In a drone's outrunner motor, 42 magnets need a ring round them that closes their magnetic circuit and carries them. Heights run down from the rim of the motor's bell. The bell has a spigot 164.96 mm across and 4 mm long, 0.5 mm of it lead-in, onto which the ring is bonded. The magnets form a ring 164.9 mm outside and 4 mm thick, from 5 to 35 mm down, with about 0.75 T at their faces; the winding's ends reach 40 mm down and should be covered. Peak torque is 50 N m and top speed 2,400 rpm, in open air and rain. Each aircraft has four motors, which makes 800 rings a year.

The flux decides both material and wall. A pole is about 12 mm long round the ring, and half its flux returns each way: 6 mm × 0.75 T / 2.5 mm = 1.8 T. Mild steel still carries that, while aluminium would not close the circuit at all. A thinner wall would saturate, and a thicker one adds weight at the largest radius.

So it is a plain turned ring of S235, 170 mm outside, 165 mm inside and 41 mm long. It covers the spigot, the magnets and the winding's ends with 1 mm to spare. The bore goes straight through at one size, so it is finished in one cut and centres bell and magnets alike.

Torque is easy for the bond. 50 N m at 82.5 mm radius is 606 N on some 1,810 mm² of spigot, 0.3 MPa. Paint keeps rust off the outside and the lower end. The bore is masked and stays bare for the glue, as it has only 0.02 mm all round on the spigot and 0.05 mm on the magnets; its lowest 6 mm are painted once the magnets are in.

The part in build123d (millimetres):

```python
"""Rotor yoke. The rim of the motor's bell is at z = 117, and the brief's heights run down from there."""

from build123d import *

CAN_D = 170
CAN_FROM = 76
CAN_TO = 117
YOKE_T = 2.5
YOKE_R = CAN_D / 2 - YOKE_T


def outline(corners, plane=Plane.XY):
    """A sketch through corners (u, v) or (u, v, radius)."""
    with BuildSketch(plane) as sketch:
        Polygon(*[corner[:2] for corner in corners], align=None)
        for u, v, *radius in corners:
            if radius:
                fillet(sketch.vertices().sort_by_distance((u, v, 0))[0], radius[0])
    return sketch.sketch


def turned(profile):
    """The section of a turned piece from its corners (radius, z)."""
    return outline(profile, Plane.XZ)


with BuildPart() as yoke:
    revolve(turned([(YOKE_R, CAN_FROM), (CAN_D / 2, CAN_FROM), (CAN_D / 2, CAN_TO), (YOKE_R, CAN_TO)]), Axis.Z)

result = yoke.part
```
